A 4 kW motor at 2850 rpm drives a cutter spindle at 4750 rpm through two A-section V-belts. This is the pulley on the motor.

- Datum: the shoulder of the motor's shaft; distances run toward the shaft's end.
- Shaft: 28 mm in diameter, 60 mm long, with a key 8 mm wide and 50 mm long that stands 3 mm proud.
- The spindle's pulley has a pitch diameter of 90 mm, and grooves at 24 and 39 mm.
- A 50 mm washer, drawn up by a screw in the shaft, holds the pulley on. A 4 mm pin in the washer, 19.5 mm from the axis, reaches 5 mm into the pulley to stop the washer turning.
- Torque: 13.4 N·m rated, 29.5 N·m peak.
- The belt case leaves a radius of 82 mm, and its floor lies at 71 mm.
- 120 a year.

The speeds set the size: 90 x 4750 / 2850 = 150 mm pitch diameter, which makes the rim 156.6 mm and leaves about 4 mm to the case.

Cast iron suits a wheel with a thick hub and a thin web, and 120 a year repay a sand pattern. Both sides are recessed down to a 13 mm web, with draft so that the pattern draws. About 8 mm of iron stays under the grooves. The rim runs at 23 m/s, so its hoop stress is only 7200 x 23² = 4 MPa.

The hub is 61 mm long on a 60 mm shaft, so the washer clamps the hub before it can touch the shaft's end. The hub stands out beyond the rim on both sides, because the belts run in the middle of the shaft's length. At peak torque the key presses with 29.5 / 0.014 / (3 x 50) = 14 MPa.

Bore and grooves are turned in one set-up, so the belts run true.

The model, in CadQuery:

```python
"""Motor pulley. z = 0 is the rim's face toward the shaft's end, and z runs toward the motor, whose shaft's shoulder lies at z = 50."""

import math
import cadquery as cq

JIG_POINT = 118  # drills of the drill press
DRAFT = 2
MOTOR_Z = -135
MOTOR_SHAFT_D = 28
MOTOR_SHAFT_L = 60
SPINDLE_FOOT = -185
MOTOR_PULLEY_D = 150
GROOVES = (11, 26)
BELT_W = 13
BELT_TOP = 3.3
BELT_ANGLE = 38
GROOVE_H = 12
PULLEY_HUB_D, PULLEY_RECESS_D, PULLEY_WEB = 55, 116, 13
PULLEY_WASHER_T = 7
WASHER_PIN_D, WASHER_PIN_L, WASHER_PIN_Y = 4, 12, -19.5  # pins the washer to the hub, so that it cannot turn the screw
KEY_W = 8
KEYWAY_DEPTH = 3.3


def about(width, middle=0):
    return middle - width / 2, middle + width / 2


def turned(points, origin=(0, 0, 0)):
    """A profile of (diameter, z) points revolved about z."""
    profile = cq.Workplane("XZ", origin=origin).polyline([(d / 2, z) for d, z in points]).close()
    return profile.revolve(360, (0, 0, 0), (0, 1, 0))


def ends_broken(d, span, edge):
    """(diameter, z) of a round with both ends chamfered; a negative edge gives a bore."""
    return [(d - 2 * edge, span[0]), (d, span[0] + abs(edge)), (d, span[1] - abs(edge)), (d - 2 * edge, span[1])]


def belt_half_width(depth):
    return BELT_W / 2 - depth * math.tan(math.radians(BELT_ANGLE / 2))


def belt_grooves(pitch_d):
    rim, floor = pitch_d + 2 * BELT_TOP, belt_half_width(GROOVE_H)
    points = []
    for z in GROOVES:
        points += [(rim, z - BELT_W / 2), (rim - 2 * GROOVE_H, z - floor), (rim - 2 * GROOVE_H, z + floor), (rim, z + BELT_W / 2)]
    return points


def pulley_recesses():
    """Cast in both sides of the large pulley, with draft."""
    inner, depth = PULLEY_HUB_D + 10, sum(GROOVES) / 2
    flare = 2 * depth * math.tan(math.radians(2 * DRAFT))
    recesses = []
    for sense, web, floor in zip((-1, 1), about(PULLEY_WEB, sum(GROOVES) / 2), (">Z", "<Z")):
        recess = turned([(inner - flare, web + sense * depth), (inner, web), (PULLEY_RECESS_D, web), (PULLEY_RECESS_D + flare, web + sense * depth)])
        recesses.append(recess.faces(floor).edges().fillet(4))
    return recesses


hub = (MOTOR_Z - SPINDLE_FOOT - MOTOR_SHAFT_L - 1, MOTOR_Z - SPINDLE_FOOT)
width = sum(GROOVES)
rim = ends_broken(MOTOR_PULLEY_D + 2 * BELT_TOP, (0, width), 0.5)
bore = ends_broken(MOTOR_SHAFT_D, hub, -0.5)

wheel = turned([
    (PULLEY_HUB_D, hub[0]),
    (PULLEY_HUB_D, 0),
    *rim[:2],
    *belt_grooves(MOTOR_PULLEY_D),
    *rim[2:],
    (PULLEY_HUB_D, width),
    (PULLEY_HUB_D, hub[1]),
    *reversed(bore),
])

# washer pin
pin_d, pin_depth = WASHER_PIN_D + 0.2, WASHER_PIN_L - PULLEY_WASHER_T + 1
pin_point = pin_d / 2 / math.tan(math.radians(JIG_POINT / 2))
wheel = wheel.cut(turned([(0, 0), (pin_d, 0), (pin_d, pin_depth), (0, pin_depth + pin_point)], origin=(0, WASHER_PIN_Y, hub[0])))

# keyway
keyway = cq.Workplane("XY", origin=(0, 0, hub[0])).box(
    KEY_W, MOTOR_SHAFT_D / 2 + KEYWAY_DEPTH, hub[1] - hub[0], centered=(True, False, False)
)
wheel = wheel.cut(keyway)

for recess in pulley_recesses():
    wheel = wheel.cut(recess)

result = wheel
```
